This level panel ties up one end of a welded robot frame and takes the push of two casters, up to 0.8 kN each; 200 a year, indoors. From the robot's middle, with −x toward this end, it stays inside a skin at y ±286 and x −433, meets 25 mm square posts at (−170, ±165), rests on one at (−305, 0), and locates 4 mm upright straps against the skin: 38 wide at x −174, 26 wide on the end at y ±165. It takes M6 caster screws on 45 × 73 round (−290, ±170), M5 screws at x −239 and −327, y 228 and ±105, and at (−196, ±131), M4 guard screws at (−138, ±248), driver access at (−193, −258) and (−193, 262), and a 90 mm round scanner at (−365, −242) with M6 studs 25 mm inboard, 54 to each side, and 70 mm inboard.

Each caster sits between a post and an end strap, about 236 mm apart. Its 0.8 kN bends the panel with 47 N m, and in 6 mm S235 the 190 mm wide band beside the opening sees about 45 MPa at the screw holes. On the scanner's side the notch narrows this band to about 120 mm at x −327. With the caster's wheels trailing 25 mm toward the end, 41 N m bends it there, which gives about 57 MPa, a quarter of the steel's yield strength. The same thickness gives every screw a full thread, so the screw holes are tapped in the flat laser-cut blank before welding.

Pairs of lugs stand 3 mm out beside each strap and leave it 0.2 mm of play a side, which places the straps without a fixture. Between the posts the inner edge is cut back to x −182.5, against their outer faces.

The scanner hangs through a notch of 47 mm radius, 2 mm clear of its head and open to the corner. A tongue 22 mm wide reaches out to each guard screw. Two 188 × 68 openings leave a 44 mm bridge over the middle post, and 11 mm holes let a driver through to the screws below.

The part in CadQuery (millimetres):

```python
"""Caster deck. Carries the rear casters and the battery. Drawn at the robot's front, -x, with its underside on z = 0, and fitted at the rear, turned half round."""

import math
import cadquery as cq

LENGTH = 875
WIDTH = 580
BOW_R, CORNER_R = 1250, 45
TANGENT = 4  # straight between bow and corner, for the rolls
RIM_T = 2.5
RIM_PLAY = 1.5  # a side, between the welded rim and the welded frame
RIM_OUT = RIM_T + RIM_PLAY
SKIN_Y, SKIN_BOW_R, SKIN_CORNER_R = WIDTH / 2 - RIM_OUT, BOW_R - RIM_OUT, CORNER_R - RIM_OUT
BOW_X = BOW_R - LENGTH / 2
CORNER_Y = WIDTH / 2 - CORNER_R
BOW_ANGLE = math.asin(CORNER_Y / math.hypot(BOW_R - CORNER_R, TANGENT)) - math.atan(TANGENT / (BOW_R - CORNER_R))
CORNER_X = (BOW_R - CORNER_R) * math.cos(BOW_ANGLE) - TANGENT * math.sin(BOW_ANGLE) - BOW_X
DECK_SCREW_END, DECK_SCREW_SIDE = (390, 165), (170, 268)
COVER_SCREW_X = 185
SKIRT_TOP_SCREW = (8, 24)
LAP_T = 4
PLATE_T = 6
TUBE = 25
BAY_X, RAIL_Y = DECK_SCREW_SIDE[0], DECK_SCREW_END[1]
SLOT_PLAY, LUG = 0.2, (4, 3)  # a side, in the slots that locate the pieces for welding; a lug's width and height
STRAP_T = 4
END_STRAP_W = 26
STRAP_X = (155, 193)
STRAP_SAG = END_STRAP_W ** 2 / (8 * SKIN_BOW_R)
DECK_INSET, DECK_WINDOW, DECK_WINDOW_AT = 6, (188, 68), (301, 56)
DRIVER_HOLE = 11
GUARD_EAR_L = 24
GUARD_SCREW = (138, 248)
REAR_CASTER = (290, 170)
CASTER_HOLES = (45, 73)
SCANNER_AT, SCANNER_D = (365, 242), 90
SCANNER_BACK = 50
SCANNER_NOTCH_R = SCANNER_D / 2 + 2
MOUNT_STUD_X = (-25, 20)
MOUNT_STUD_Y = 54
BATTERY_X = 283
SLIDE_PITCH = 88
SLIDE_SCREW_Y = (-228, -105, 105)
STANDOFF_X, STANDOFF_Y = 196, 131
SIDES = (-1, 1)
FAR = 2 * LENGTH
TUBE_SLOT = TUBE + 2 * SLOT_PLAY


def in_plan(x, y, angle):
    """A workplane seen from above: its x points outward, at this angle in degrees."""
    a = math.radians(angle)
    return cq.Workplane(cq.Plane((x, y, 0), (math.cos(a), math.sin(a), 0), (0, 0, 1)))


def on_side(x, out, side):
    return x, side * (SKIN_Y + out), side * 90


def on_bow(y, out):
    angle = math.asin(y / SKIN_BOW_R)
    radius = SKIN_BOW_R + out
    return BOW_X - radius * math.cos(angle), radius * math.sin(angle), 180 - math.degrees(angle)


def plan(out, end_x):
    """The front of the robot's outline, so far outside the skin, back to end_x."""
    bow, corner, side_y = SKIN_BOW_R + out, SKIN_CORNER_R + out, SKIN_Y + out
    bow_end = (BOW_X - bow * math.cos(BOW_ANGLE), bow * math.sin(BOW_ANGLE))

    def on_corner(angle):
        return -CORNER_X - corner * math.cos(angle), CORNER_Y + corner * math.sin(angle)

    corner_start = on_corner(BOW_ANGLE)
    corner_mid = on_corner((BOW_ANGLE + math.pi / 2) / 2)
    return (
        cq.Workplane("XY")
        .moveTo(end_x, -side_y)
        .lineTo(-CORNER_X, -side_y)
        .threePointArc((corner_mid[0], -corner_mid[1]), (corner_start[0], -corner_start[1]))
        .lineTo(bow_end[0], -bow_end[1])
        .threePointArc((BOW_X - bow, 0), bow_end)
        .lineTo(*corner_start)
        .threePointArc(corner_mid, (-CORNER_X, side_y))
        .lineTo(end_x, side_y)
        .close()
    )


LAP_SETBACK = {-1: LAP_T, 1: 0}  # the lap strip lies between skirt and bracket on one side of each half
SKIRT_TOP_SCREWS = [(-COVER_SCREW_X - SKIRT_TOP_SCREW[0], side * (SKIN_Y - LAP_SETBACK[side] - SKIRT_TOP_SCREW[1])) for side in SIDES]
SLIDE_SCREWS = [(-BATTERY_X + i * SLIDE_PITCH / 2, -y) for i in SIDES for y in SLIDE_SCREW_Y]
STANDOFFS = [(-STANDOFF_X, side * STANDOFF_Y) for side in SIDES]
CASTER_SCREWS = [
    (-REAR_CASTER[0] + i * CASTER_HOLES[0] / 2, side * REAR_CASTER[1] + j * CASTER_HOLES[1] / 2)
    for side in SIDES for i in SIDES for j in SIDES
]
GUARD_SCREWS = [(-GUARD_SCREW[0], side * GUARD_SCREW[1]) for side in SIDES]

deck = plan(-DECK_INSET, -STRAP_X[0]).extrude(PLATE_T)

# lugs that locate four straps
straps = [(on_side(-sum(STRAP_X) / 2, -STRAP_T, side), STRAP_X[1] - STRAP_X[0]) for side in SIDES]
straps += [(on_bow(side * RAIL_Y, -STRAP_T - STRAP_SAG), END_STRAP_W) for side in SIDES]
for place, width in straps:
    lugs = in_plan(*place).center(-LUG[1], 0).rect(4 * LUG[1], width + 2 * LUG[0]).extrude(PLATE_T)
    slot = in_plan(*place).center(STRAP_T / 2, 0).rect(STRAP_T, width + 2 * SLOT_PLAY).extrude(PLATE_T)
    deck = deck.union(lugs).cut(slot)

# a tongue for each wheel guard
tongues = (
    cq.Workplane("XY")
    .pushPoints([(x - GUARD_EAR_L / 2, y) for x, y in GUARD_SCREWS])
    .rect(2 * GUARD_EAR_L, GUARD_EAR_L - 2)
    .extrude(PLATE_T)
    .edges("|Z")
    .fillet(3)
)
deck = deck.union(tongues)

# the scanner's notch and studs
scanner = (-SCANNER_AT[0], -SCANNER_AT[1], 225)
notch = (
    in_plan(*scanner)
    .moveTo(SCANNER_D, -SCANNER_NOTCH_R)
    .lineTo(0, -SCANNER_NOTCH_R)
    .threePointArc((-SCANNER_NOTCH_R, 0), (0, SCANNER_NOTCH_R))
    .lineTo(SCANNER_D, SCANNER_NOTCH_R)
    .close()
    .extrude(PLATE_T)
)
MOUNT_STUDS = [*((-SCANNER_BACK - MOUNT_STUD_X[0], side * MOUNT_STUD_Y) for side in SIDES), (-SCANNER_BACK - MOUNT_STUD_X[1], 0)]
studs = in_plan(*scanner).pushPoints(MOUNT_STUDS).circle(6 / 2).extrude(PLATE_T)
deck = deck.cut(notch).cut(studs)

# inner edge and openings
bay = (
    cq.Workplane("XY")
    .center(-BAY_X - TUBE / 2 + FAR / 2, 0)
    .rect(FAR, 2 * RAIL_Y + TUBE_SLOT)
    .extrude(PLATE_T)
)
windows = (
    cq.Workplane("XY")
    .pushPoints([(-DECK_WINDOW_AT[0], side * DECK_WINDOW_AT[1]) for side in SIDES])
    .rect(*DECK_WINDOW)
    .extrude(PLATE_T)
    .edges("|Z")
    .fillet(8)
)
deck = deck.cut(bay).cut(windows)

for places, diameter in (
    (GUARD_SCREWS, 4),
    (SKIRT_TOP_SCREWS, DRIVER_HOLE),
    (CASTER_SCREWS, 6),
    (STANDOFFS + SLIDE_SCREWS, 5),
):
    deck = deck.cut(cq.Workplane("XY").pushPoints(places).circle(diameter / 2).extrude(PLATE_T))

result = deck
```
